A gas spring that supports a chest's lid turns on this pin, which stands out from a 2.5 mm steel bracket under the lid. The spring's end eye is 8 mm thick with an 8.2 mm bore, and its tube, 18 mm in diameter, must swing past the bracket without touching. When someone pushes the open lid backward with 100 N, the spring pulls across the pin with about 520 N; the spring has to come off with the bracket still in place, bedding lies close by, and 120 pins are needed a year.

The tube needs 9 mm from the eye's centre to the bracket. A boss 6 mm long, plus half of the 9 mm journal, puts the centre 10.5 mm out and leaves 1.5 mm clear.

The pin is turned from S235 steel. Its journal is 8 mm in diameter, and 520 N at 4.5 mm from the boss bends it to about 47 MPa. A groove 6 mm in diameter takes a standard E-clip, so the spring lifts off without tools on the bracket. The tip ends 2.5 mm past the groove and is slightly tapered to help the eye on.

At the bracket, a 6 mm tenon is peened flush into a countersink. Alone it would bend at 520 x 10.5 N mm, beyond the steel's yield. The 14 mm boss seats on the sheet and takes that moment, which leaves the tenon about 780 N of tension, or 28 MPa.

CAD program (OpenSCAD, mm):

```openscad
// Stay pivot.

$fn = 96;

IRON = 2.5; // sheet for hinges, lock and brackets
NECK_D = 6;
STAKE_SINK = 1;
PIVOT_D = 8;
PIVOT_L = 9;
PIVOT_TIP = 2.5;
BOSS_D = 14;
PIVOT_BOSS = 6;
CLIP_GROOVE = 6;
CLIP_W = 0.8;

boss_z = PIVOT_TIP + CLIP_W + PIVOT_L;
neck_z = boss_z + PIVOT_BOSS;
top_z = neck_z + IRON;

rotate_extrude()
    polygon([
        // a pin for a gas spring's eye, from its tip
        [0, 0],
        [PIVOT_D / 2 - 0.5, 0],
        [PIVOT_D / 2, 0.5],
        [PIVOT_D / 2, PIVOT_TIP],
        [CLIP_GROOVE / 2, PIVOT_TIP],
        [CLIP_GROOVE / 2, PIVOT_TIP + CLIP_W],
        [PIVOT_D / 2, PIVOT_TIP + CLIP_W],
        [PIVOT_D / 2, boss_z],
        [BOSS_D / 2, boss_z],
        [BOSS_D / 2, neck_z],
        // a tenon through sheet iron, peened flush into a countersink
        [NECK_D / 2, neck_z],
        [NECK_D / 2, top_z - STAKE_SINK],
        [NECK_D / 2 + STAKE_SINK, top_z],
        [0, top_z]
    ]);
```
